One side of a robot's column needs a smooth cover against dust and knocks. With heights from the floor and widths from the column's axis (front positive), the column's side lies 127 mm out, ends at ±178 mm in corners of 13 mm radius, and carries six standoffs, 22 mm long with M5 threads, at ±40 mm and at heights of 650, 1,810 and 2,970 mm; a harness in a grommet 62 mm across comes out at −110 mm and 695 mm high. The cover may fill the room from the top of the column's foot at 588 mm to a collar at 3,051 mm, but a plate at the front begins at +178 mm, and a moving drive passes 158 mm out from the axis; 150 covers a year are wanted.

Nothing loads this cover but a knock, so thin sheet will do: DC01, 1.52 mm, laser-cut, folded and powder-coated. Flat sheet almost 2.5 m long would drum and wave. A 20 mm lip folded along each long edge stiffens it and narrows the gap to the column, to 6 mm at the front but only to 16 mm at the back, where the cover reaches 12 mm past the column. That slot lets dust in along the whole height: the back edge must come in from −190 to −175 mm, which leaves 6 mm there too.

On the 22 mm standoffs its face lies 150.5 mm from the axis. The moving drive at 158 mm passes it with 7.5 mm to spare, or almost 5 mm over button-head screws.

The front edge stops at +175 mm, 3 mm short of the plate there; the back edge is at −190 mm. At 2,430 mm long, from 607 to 3,037 mm high, the cover leaves 19 mm over the column's foot and 14 mm under the collar. The harness gets a 70 mm hole, 4 mm clear of its grommet all round.

The part in build123d (millimetres):

```python
"""Far cover. x is measured from the column's axis, front positive; y runs up from the cover's lower edge, 607 over the floor; z = 0 is its outer face, and +z points to the column."""

from build123d import *

SHEET = 1.52
PLATE_16 = 15.88
PLATE_19 = 19.05
PLATE_25 = 25.4
CLEAR = {3: 3.4, 4: 4.5, 5: 5.5, 6: 6.6, 8: 9, 10: 11, 12: 13.5, 14: 15.5, 16: 17.5}
DRUM_H = 459
FLANGE_Z = PLATE_16 + DRUM_H
SEAT_CUT = 1
RING_STOCK = 5  # milled off the base that carries the column, which stands that much lower
RING_Z = FLANGE_Z + PLATE_25 - RING_STOCK
RING_H = 56
TABLE_Z = RING_Z + RING_H - SEAT_CUT
TABLE_TOP = TABLE_Z + PLATE_19
HARNESS_X, OUTLET_UP, OUTLET_D = -110, 107, 50
FOOT_T = 20
FOOT_Z = TABLE_TOP - SEAT_CUT
TUBE_Z = FOOT_Z + FOOT_T
COLUMN_X = 380
COVER_LIP = 20
COVER_Z = 607
COVER_L = 2430
FAR_COVER_FRONT = 175
COVER_SCREW_X, COVER_SCREW_Z = (-40, 40), (650, 1810, 2970)
X, Y, Z = Vector(1, 0, 0), Vector(0, 1, 0), Vector(0, 0, 1)
DOWN = (Align.CENTER, Align.CENTER, Align.MAX)


def at(x=0, y=0, z=0, up=Z, along=None):
    """A place whose z points along up."""
    return Location(Plane((x, y, z), x_dir=along or (Y if abs(up.X) > 0.9 else X), z_dir=up))


def spots(points, z=0, up=Z):
    return [at(x, y, z, up) for x, y in points]


def drill(places, d, depth):
    with Locations(*places):
        Cylinder(d / 2, depth, align=DOWN, mode=Mode.SUBTRACT)


def outline(points, plane=Plane.XY, corner=fillet):
    """A polygon; a third number rounds (or chamfers) that corner."""
    ring = [p[:2] for p in points]
    turn = sum(a[0] * b[1] - a[1] * b[0] for a, b in zip(ring, ring[1:] + ring[:1]))
    with BuildSketch(plane) as sketch:
        Polygon(*(ring if turn > 0 else ring[::-1]), align=None)
        for x, y, size in (p for p in points if len(p) > 2):
            corner(sketch.vertices().sort_by_distance((x, y, 0))[0], size)
    return sketch.sketch


def folded(points, t, plane=Plane.XY, radius=None):
    """Section of a bent sheet that lies to the left of the line through points."""
    points, radius = [Vector(*p) for p in points], radius or t
    lefts = [Z.cross(b - a).normalized() for a, b in zip(points, points[1:])]
    near, far = [], []
    for point, before, after in zip(points, lefts[:1] + lefts, lefts + lefts[-1:]):
        other, turn = point + (before + after) * (t / (1 + before.dot(after))), before.cross(after).Z
        radii = [(), ()] if abs(turn) < 1e-9 else [(radius + t,), (radius,)] if turn > 0 else [(radius,), (radius + t,)]
        near.append((point.X, point.Y, *radii[0]))
        far.append((other.X, other.Y, *radii[1]))
    return outline(near + far[::-1], plane)


front = FAR_COVER_FRONT
outlet = TUBE_Z + OUTLET_UP

back = -COLUMN_X / 2
with BuildPart() as cover:
    extrude(folded([(back, COVER_LIP), (back, 0), (front, 0), (front, COVER_LIP)], SHEET, Plane.XZ, 3), COVER_L, dir=Y)
    side = -1 if outlet is None else 1
    drill(spots([(x, z - COVER_Z if side > 0 else COVER_L + COVER_Z - z) for x in COVER_SCREW_X for z in COVER_SCREW_Z], SHEET), CLEAR[5], SHEET)
    if outlet:
        drill([Pos(HARNESS_X, outlet - COVER_Z, SHEET)], OUTLET_D + 20, SHEET)

result = cover.part
```
